Below the sloping controls of a benchtop centrifuge, a front wall must hide the wiring and stand up to splashes of acid and ethanol, to wiping and to the push of a hand. Measured ahead of the spindle's axis and above the bench, the bezel over it ends 167 mm up and bows on a 1,100 mm radius, with its foremost point 247 mm ahead; the base plate's underside is 20 mm up, and its front edge has the same bow and reaches 243 mm ahead. The cover's side edges lie 212 mm ahead, with outer faces 346 mm apart, and the wall is carried by two upright brackets whose outer faces are 342.6 mm apart and which reach 226 mm ahead, from 24.5 to 166 mm up; 1,000 walls a year are needed.

Acid would creep under a chipped coat, so the panel is bare stainless steel 304. It is 1 mm thick, laser cut, rolled and then bent at the corners. The bow that matches the bezel also stiffens the thin sheet.

Only the middle 306 mm is rolled. From there the sheet runs straight for about 16 mm to each corner's bend, which gives the press brake flat metal to hold. The corners have a 3 mm inner radius.

The side returns are about 18 mm deep and end 0.3 mm ahead of the cover. Some 14 mm of each lies flat on its bracket, enough for a row of spot welds. The front therefore has no holes or screw heads where liquid could collect.

The panel is 146.8 mm high. It starts level with the base's underside and leaves 0.2 mm under the bezel. Its inner face clears the base's front edge by 0.5 mm.

The part in FreeCAD (millimetres):

```python
"""Front panel."""

import FreeCAD as App
import Part
from FreeCAD import Vector
import math

T = 1.5  # the cover's sheet
HALF = 173
BOTTOM = 20
INSIDE = HALF - T - 0.2
SIDE_FRONT = -212
PANEL_T, PANEL_FRONT, PANEL_TOP, BOW = 1, -244.5, 167, 1100
PANEL_ARC, PANEL_BEND = 8, 3  # half the rolled angle; inner radius of the corners

r, slope = BOW - PANEL_T, math.radians(PANEL_ARC)
end = Vector(r * math.sin(slope), PANEL_FRONT + BOW - r * math.cos(slope), BOTTOM)
corner = Vector(INSIDE, end.y + (INSIDE - end.x) * math.tan(slope), BOTTOM)
half_turn = (math.pi / 2 - slope) / 2
bend = corner + Vector(-PANEL_BEND, PANEL_BEND * math.tan(half_turn), 0)  # centre of the bend
normal = Vector(math.sin(slope), -math.cos(slope), 0)  # outward, on the flat beside the bow


def flip(p):
    return Vector(-p.x, p.y, p.z)


def outline(out):
    """Edges of the panel's section, out from its inner face, left to right, and the right-hand tip."""
    radius = PANEL_BEND + out
    bow_end = end + normal * out
    bend_start = bend + normal * radius
    bend_mid = bend + Vector(math.cos(half_turn), -math.sin(half_turn), 0) * radius
    bend_end = bend + Vector(radius, 0, 0)
    tip = Vector(INSIDE + out, SIDE_FRONT - 0.3, BOTTOM)
    bow_mid = Vector(0, PANEL_FRONT + PANEL_T - out, BOTTOM)
    edges = [
        Part.LineSegment(flip(tip), flip(bend_end)).toShape(),
        Part.Arc(flip(bend_end), flip(bend_mid), flip(bend_start)).toShape(),
        Part.LineSegment(flip(bend_start), flip(bow_end)).toShape(),
        Part.Arc(flip(bow_end), bow_mid, bow_end).toShape(),
        Part.LineSegment(bow_end, bend_start).toShape(),
        Part.Arc(bend_start, bend_mid, bend_end).toShape(),
        Part.LineSegment(bend_end, tip).toShape(),
    ]
    return edges, tip


inner, inner_tip = outline(0)
outer, outer_tip = outline(PANEL_T)
right = Part.LineSegment(outer_tip, inner_tip).toShape()
left = Part.LineSegment(flip(inner_tip), flip(outer_tip)).toShape()
profile = Part.Wire(outer + [right] + inner[::-1] + [left])
panel = Part.Face(profile).extrude(Vector(0, 0, PANEL_TOP - 0.2 - BOTTOM))

result = panel
Part.show(result)
```
